Across the nose of a small camera drone runs a dark trim piece that frames two glued-in eye lenses, each 5 mm across and 2.2 mm thick at its edge. Measured from the foremost point of the nose, which is curved in plan to a 72 mm radius, the housing leaves a window 2.7 mm deep: two ovals of 16 x 8.2 mm centred 19.7 mm to each side, joined by a slot 4.4 mm high in the middle, from 1.8 mm below to 2.6 mm above the datum; under the eye on the drone's left, from 1.1 mm behind the face inward, the window's edge is cut back by another 0.5 mm over a width of 3.2 mm, to clear the vestige of a gate; behind the window, 20 mm to each side and 11.8 mm back, two housing halves close on each other with a 1 mm gap from 0.1 mm below to 0.9 mm above the datum, crossed by an upright 3.2 mm spigot. It carries no load but light knocks, is seen from close by, and is needed 100,000 times a year.

The piece is trim, but it must not rattle or fall out. I mould it in black ABS, so the colour is in the material and the piece needs no paint.

It is 2.6 mm thick and follows the 72 mm curve, with 0.1 mm of gap round its outline. The gate sits on the lower edge of the left eye, more than 1.1 mm behind the face, where the housing leaves 0.6 mm for its vestige. Two tabs, 1 mm thick, reach back into the gap between the housing halves. Their 3.4 mm holes go over the spigots, so closing the housing holds the bezel without screws of its own. Those holes run across the mould's opening direction and need a side core.

Each eye steps down in two oval rings, 0.4 and 0.8 mm deep, to a round pocket of 5.1 mm for the lens. A boss behind the pocket leaves 1.2 mm of floor under the lens for the glue. The bridge lies 0.3 mm lower than the eyes, so that they stand out as two shapes.

The part in build123d (millimetres):

```python
"""Bezel. The origin is the foremost point of the nose; X points to the drone's left, Y up and Z forward."""

import math
from collections import namedtuple
from build123d import *

DRAFT = 0.6  # ribs, bosses and hidden walls
BOSS_D = 3.2
PLAY = 0.2  # across a moulded running fit
Arm = namedtuple("Arm", "hinge level length angle swing rows tip slot_x")
FRONT = Arm((24.6, -44.4), 48.5, 85.5, -30.5, 112, [(-8, 0, -12.6), (-46, 0, -12.6), (-75, -5, -12.6)], 13.5, -23.7)
ROOT_STEP = 0.2
END_PLAY = 0.1
NOSE_Z = 41.3
FRONT_SEAT_Z = FRONT.level + FRONT.rows[-1][1] + ROOT_STEP + END_PLAY
NOSE_PLAN = [(0, -87.7, 72), (38, -70)]
TOP_SCREWS = [(20, -68.5, 42.2), (23.5, -57, FRONT_SEAT_Z), (9, 53, 49)]  # where the bosses meet
SPIGOT_H = 1
EYE_X, EYE_HALF = 19.7, (7.9, 4)
BRIDGE_Z, BRIDGE_BOW, BRIDGE_SUNK, BRIDGE_BLEND = (-1.7, 2.5), 1.25, 0.3, 5  # from the eyes' level
EYE_RINGS = [((6.5, 3.15), 0.4), ((4.6, 2.8), 0.8)]  # half axes, depth
BEZEL_T = 2.6
LENS_D = 5
LENS_SEAT = 2.9
NOSE_R = NOSE_PLAN[0][2]
NOSE_Y = NOSE_PLAN[0][1] + NOSE_R * (math.hypot(1, (NOSE_PLAN[1][1] - NOSE_PLAN[0][1]) / NOSE_PLAN[1][0]) - 1)


def slope(angle):
    return math.tan(math.radians(angle))


def both(half):
    """A whole plan from its left half."""
    return [*half, *((-p[0], *p[1:]) for p in reversed(half) if p[0])]


def rectangle(x0, x1, y0, y1, *radius):
    return [(x0, y0, *radius), (x1, y0, *radius), (x1, y1, *radius), (x0, y1, *radius)]


def outline(plan, z=0, inset=0):
    """The plan's wire at height z, moved inward by inset."""
    points = [Vector(p[0], p[1], z) for p in plan]
    hand = math.copysign(1, sum(a.cross(b).Z for a, b in zip(points, points[1:] + points[:1])))
    corners = []
    for k, point in enumerate(points):
        a, b = (point - points[k - 1]).normalized(), (points[(k + 1) % len(points)] - point).normalized()
        point += Vector(0, 0, hand).cross(a + b) * (inset / (1 + a.dot(b)))
        r = max(plan[k][2] - inset * math.copysign(1, hand * a.cross(b).Z), 0.15) if len(plan[k]) > 2 else 0
        half = math.radians(a.get_angle(b)) / 2
        corners.append([point - a * r * math.tan(half), point + (b - a).normalized() * r * (1 / math.cos(half) - 1), point + b * r * math.tan(half)] if r else [point])
    edges = []
    for corner, following in zip(corners, corners[1:] + corners[:1]):
        edges += [Edge.make_three_point_arc(*corner)] if len(corner) > 1 else []
        edges.append(Edge.make_line(corner[-1], following[0]))
    return Wire(edges)


def stack(plan, levels):
    """Ruled through the plan at each (z, inset)."""
    return Solid.make_loft([outline(plan, z, inset) for z, inset in levels], ruled=True)


def prism(plan, root, tip, inset=0, true_at=None, draft=DRAFT):
    """The plan from height root to height tip, narrowing toward the tip; it has its size at true_at, or else at the root."""
    true_at, lean = root if true_at is None else true_at, math.copysign(slope(draft), tip - root)
    return stack(plan, [(z, inset + (z - true_at) * lean) for z in (root, tip)])


def rod(x, y, d, z0, z1):
    return Solid.make_cylinder(d / 2, abs(z1 - z0), Plane((x, y, min(z0, z1))))


def bezel_outline(grow=0):
    """Two eyes and the bridge between them, seen from the front, about the eyes' level."""
    with BuildSketch() as sketch:
        with Locations((EYE_X, 0), (-EYE_X, 0)):
            Ellipse(EYE_HALF[0] + grow, EYE_HALF[1] + grow)
        with BuildLine():
            ThreePointArc((-EYE_X, BRIDGE_Z[1] - BRIDGE_BOW + grow), (0, BRIDGE_Z[1] + grow), (EYE_X, BRIDGE_Z[1] - BRIDGE_BOW + grow))
            ThreePointArc((-EYE_X, BRIDGE_Z[0] - BRIDGE_BOW - grow), (0, BRIDGE_Z[0] - grow), (EYE_X, BRIDGE_Z[0] - BRIDGE_BOW - grow))
            for x in (EYE_X, -EYE_X):
                Line((x, BRIDGE_Z[1] - BRIDGE_BOW + grow), (x, BRIDGE_Z[0] - BRIDGE_BOW - grow))
        make_face()
        fillet(sketch.vertices().filter_by(lambda v: EYE_HALF[0] < abs(v.X) < EYE_X and abs(v.Y) > 1), BRIDGE_BLEND - grow)
    return sketch.sketch.face()


def nose_round(less):
    """What lies more than less behind the nose's curved face, in the bezel's coordinates."""
    return Solid.make_cylinder(NOSE_R - less, 30, Plane((0, -15, -NOSE_R), x_dir=(0, 0, -1), z_dir=(0, 1, 0)))


def eye_place(side):
    """On the face of an eye, in the bezel's coordinates."""
    return Pos(side * EYE_X, 0, math.sqrt(NOSE_R**2 - EYE_X**2) - NOSE_R)


x, y, z = TOP_SCREWS[0]
tab_z, tab_y = NOSE_Y - y, z - NOSE_Z
with BuildPart() as bezel:
    add(Solid.extrude(Pos(0, 0, 1) * bezel_outline(), (0, 0, -12)) & (nose_round(0) - nose_round(BEZEL_T)))
    # the bridge lies lower than the eyes, whose rims run out to a point
    rim = EYE_X - EYE_HALF[0]
    add(prism(both([(rim + 0.8, -4.4), (rim - 2.2, 0, 1.5), (rim + 0.8, 4.4)]), 1, -12, draft=0) - nose_round(BRIDGE_SUNK), mode=Mode.SUBTRACT)
    for side in (1, -1):
        eye = eye_place(side)
        # two stepped rings, and the boss that the lens is glued into
        for (a, b), depth in EYE_RINGS:
            add(eye * Solid.extrude(Face(Wire([Edge.make_ellipse(a, b, Plane.XY.offset(4))])), (0, 0, -8)) - nose_round(depth), mode=Mode.SUBTRACT)
        add(eye * rod(0, 0, LENS_D + 2.05, -LENS_SEAT - 1.2, 0) & nose_round(1.5))
        # a tab, clamped between the bosses of frame and top shell
        add(Pos(side * x, tab_y - SPIGOT_H / 2) * prism(rectangle(-2.9, 2.9, -SPIGOT_H / 2, SPIGOT_H / 2), -4, tab_z - 2.9, true_at=tab_z) & nose_round(2))
        add(Solid.make_cylinder((BOSS_D + PLAY) / 2, 4, Plane((side * x, -2, tab_z), z_dir=(0, 1, 0))), mode=Mode.SUBTRACT)
    with Locations(*[eye_place(side) * Pos(0, 0, -LENS_SEAT) for side in (1, -1)]):
        Cylinder((LENS_D + END_PLAY) / 2, 2 * LENS_SEAT, align=(Align.CENTER, Align.CENTER, Align.MIN), mode=Mode.SUBTRACT)

result = bezel.part
```
